In our wrapping machine a shoe lays the film on the product. The shoe is aluminium, 16 mm thick where your part meets it, and is exchanged for other product widths. Your part hangs it from a fixed holder and sets its height.

Heights are from the shoe's flat top at its lowest setting. The holder has a vertical 10.1 mm bore from 29 to 83 mm, with a clamping screw from the side at 55. The shoe must rise by up to 29 mm from there, and be turned square to the film before clamping.

The film pulls the shoe up with 30 N, 67 mm to the side where it arrives. It also pulls with 30 N horizontally away from that side, 16 mm below the shoe's top. Dry room, wiped clean. We need 120 a year.

A round rod can slide and turn in the holder, so one clamping screw fixes both height and angle. It is 10 mm drawn 304 bar, turned at one end and passivated.

The body is 73 mm long. At the lowest setting it fills 44 mm of the bore and passes the screw by 18 mm; at the highest, the screw still meets it 26 mm above the shoe.

An M6 end, 8.5 mm long with its neck, screws into the shoe, which can then be exchanged. The body's full 10 mm face seats on the shoe's top. The 4.6 mm neck is the weakest section: 30 × 67 − 30 × 15 = 1,560 N mm, over 9.6 mm³, is 163 MPa if the seat carried nothing. Even annealed 304 bar withstands about 190.

The part in build123d (millimetres):

```python
"""Crown rod."""

from math import acos, sin, tan
from build123d import *

ADD = Mode.ADD


def outline(corners):
    """A closed sketch through corners (u, v) or (u, v, radius)."""
    stops = []
    for before, here, after in zip(corners[-1:] + corners[:-1], corners, corners[1:] + corners[:1]):
        p, r = Vector(here[:2]), here[2] if len(here) > 2 else 0
        a, b = (Vector(before[:2]) - p).normalized(), (Vector(after[:2]) - p).normalized()
        half = acos(a.dot(b)) / 2 if r else 0
        stops.append([p + a * (r / tan(half)), p + (a + b).normalized() * (r / sin(half) - r), p + b * (r / tan(half))] if r else [p])
    with BuildSketch(mode=Mode.PRIVATE) as sketch:
        with BuildLine():
            for here, after in zip(stops, stops[1:] + stops[:1]):
                if len(here) > 1:
                    ThreePointArc(*here)
                if (after[0] - here[-1]).length > 1e-6:
                    Line(here[-1], after[0])
        make_face()
    return sketch.sketch_local


def turned(corners, mode=ADD):
    """Revolves a closed profile (r, z) about Z."""
    add(revolve(Plane.XZ * outline(corners), Axis.Z, mode=Mode.PRIVATE), mode=mode)


def stepped(start, *steps, edge=0.5, shoulder=0):
    """A shaft along Z from start; each step is (diameter, where it ends). Both ends are chamfered, and the shoulders if asked."""
    corners, (first, _), (last, end) = [], steps[0], steps[-1]
    for (d, z), (after, _) in zip(steps, steps[1:]):
        c = shoulder * (abs(after - d) > 2 * shoulder)
        corners += dict.fromkeys([(d / 2, z), (after / 2 - c, z), (after / 2, z + c)] if after > d else [(d / 2, z - c), (d / 2 - c, z), (after / 2, z)])
    turned([(0, start), (first / 2 - edge, start), (first / 2, start + edge), *corners, (last / 2, end - edge), (last / 2 - edge, end), (0, end)])


with BuildPart() as part:
    stepped(-8.5, (6, -2), (4.6, 0), (10, 73), edge=0.6)

result = part.part
```
